Design the upper end of a small spring strut, which links a robot's rocking track unit to its frame. The datum is the centre of the upper pin; distances run down the strut.

- The pin is 4 mm in diameter. A spacer, 7 mm across, and a collar, 9 mm across, stand 4.4 mm apart on it, and this part swings between them by some degrees as the track unit leans.
- A steel rod, 3 mm with an M3 × 0.5 thread over its last 4 mm, comes up from below. Its end is 8.3 mm from the datum. The thread is set with thread-locking compound.
- The coil spring, 9.2 mm outside and 7.4 mm inside, must bear at 11.3 mm and stay centred. It pushes with 5 to 13 N.
- A rubber washer on the rod needs a flat face at 12.3 mm to back it.

The strut is visible and is handled by children. 80,000 are needed each year.

The part must turn a spring's push into a pin load, hold the rod and centre the coil. One turned piece of 6061-T6 does all three: ball, cone and spigot come from a single chucking, so the spring face is square to the axis.

The eye is a 7.5 mm ball with two flats 4 mm apart, which leaves 0.2 mm of play on each side between spacer and collar. Its 4.1 mm cross hole leaves 1.7 mm of wall in the middle and 1.1 mm at the flats.

A 10 mm disc, 1.3 mm thick at its rim, covers the 9.2 mm spring. Below it a spigot 7.2 mm across and 1 mm long enters the coil with 0.1 mm all round; its end is the flat for the washer. A cone leads from the disc into a 4.5 mm neck without a sharp step. The disc's edge at the spring face has a 0.2 mm chamfer, since a plain edge would be a sharp square corner within reach of a child's fingers; the flat inside it, 9.6 mm across, still covers the spring.

The M3 thread is 4.7 mm deep for 4 mm of rod. The drill stops 6 mm in, 4.2 mm short of the cross hole.

The part in FreeCAD (millimetres):

```python
"""Spring seat. The origin is the centre of the strut's lower pin and z runs up the strut; the upper pin, the brief's datum, is at z = SHOCK_L (40.79)."""

from math import hypot
import FreeCAD as App
import Part
from FreeCAD import Vector

GRID = 8
LARGE_R = 28.85
BAND = 2.5
PAD_H = 2.5
TRACK_GRIP = 1.2
AXLE_Z = LARGE_R - TRACK_GRIP + BAND + PAD_H
SHOCK_BOLT_RISE = 5 * GRID
ANGLE_HOLES = (6, 14, 22)
U_CENTRE = 14
U_DIAGONAL = 6
BEAM_L = 96
PIVOT_X = BEAM_L / 2 + U_CENTRE + GRID
PLATE_X = PIVOT_X + ANGLE_HOLES[1]
LOW_EYE = (BEAM_L / 2 + U_CENTRE - U_DIAGONAL, AXLE_Z - U_DIAGONAL)
HIGH_EYE = (PLATE_X - U_CENTRE - U_DIAGONAL, AXLE_Z + SHOCK_BOLT_RISE - U_DIAGONAL)
SHOCK_L = hypot(HIGH_EYE[0] - LOW_EYE[0], HIGH_EYE[1] - LOW_EYE[1])
EYE_R, EYE_W, EYE_BORE, EYE_NECK, EYE_FLAT = 3.75, 4, 4.1, 4.5, 4.8
ROD_D = 3
ROD_PITCH = 0.5
SEAT_AT, SEAT_D, SEAT_RIM, SEAT_CONE, SEAT_SPIGOT_D, SEAT_SPIGOT_L = 29.5, 10, 1.3, 2.4, 7.2, 1
SEAT_CHAMFER = 0.2  # at the spring face, within reach of a child's fingers
SEAT_TAP, SEAT_DRILL = 4.7, 6


def pin(x, y, d, z0, z1):
    return Part.makeCylinder(d / 2, z1 - z0, Vector(x, y, z0))


def turned(points):
    """The half section (radius, z) of a round piece."""
    corners = [Vector(r, 0, z) for r, z in points]
    return Part.Face(Part.makePolygon(corners + corners[:1]))


def shock_eye_end():
    """A ball on a neck that runs along +z, with two flats and a cross hole."""
    end = Part.makeSphere(EYE_R).fuse(Part.makeCylinder(EYE_NECK / 2, EYE_FLAT))
    end = end.common(Part.makeBox(3 * EYE_R, EYE_W, 4 * EYE_R, Vector(-1.5 * EYE_R, -EYE_W / 2, -2 * EYE_R)))
    end = end.cut(Part.makeCylinder(EYE_BORE / 2, 2 * EYE_W, Vector(0, -EYE_W, 0), Vector(0, 1, 0)))
    return end.removeSplitter()


SEAT_BOTTOM = SEAT_AT - SEAT_SPIGOT_L
SEAT_SECTION = [(0, SEAT_BOTTOM), (SEAT_SPIGOT_D / 2, SEAT_BOTTOM), (SEAT_SPIGOT_D / 2, SEAT_AT), (SEAT_D / 2 - SEAT_CHAMFER, SEAT_AT),
                (SEAT_D / 2, SEAT_AT + SEAT_CHAMFER), (SEAT_D / 2, SEAT_AT + SEAT_RIM),
                (EYE_NECK / 2, SEAT_AT + SEAT_RIM + SEAT_CONE), (EYE_NECK / 2, SHOCK_L - EYE_FLAT), (0, SHOCK_L - EYE_FLAT)]


def make_spring_seat():
    seat = turned(SEAT_SECTION).revolve(Vector(0, 0, 0), Vector(0, 0, 1), 360)
    eye = shock_eye_end()
    eye.rotate(Vector(0, 0, 0), Vector(1, 0, 0), 180)
    eye.translate(Vector(0, 0, SHOCK_L))
    seat = seat.fuse(eye).removeSplitter()
    seat = seat.cut(pin(0, 0, ROD_D, SEAT_BOTTOM, SEAT_BOTTOM + SEAT_TAP))
    seat = seat.cut(pin(0, 0, ROD_D - ROD_PITCH, SEAT_BOTTOM, SEAT_BOTTOM + SEAT_DRILL))
    return seat.removeSplitter()


result = make_spring_seat()
Part.show(result)
```
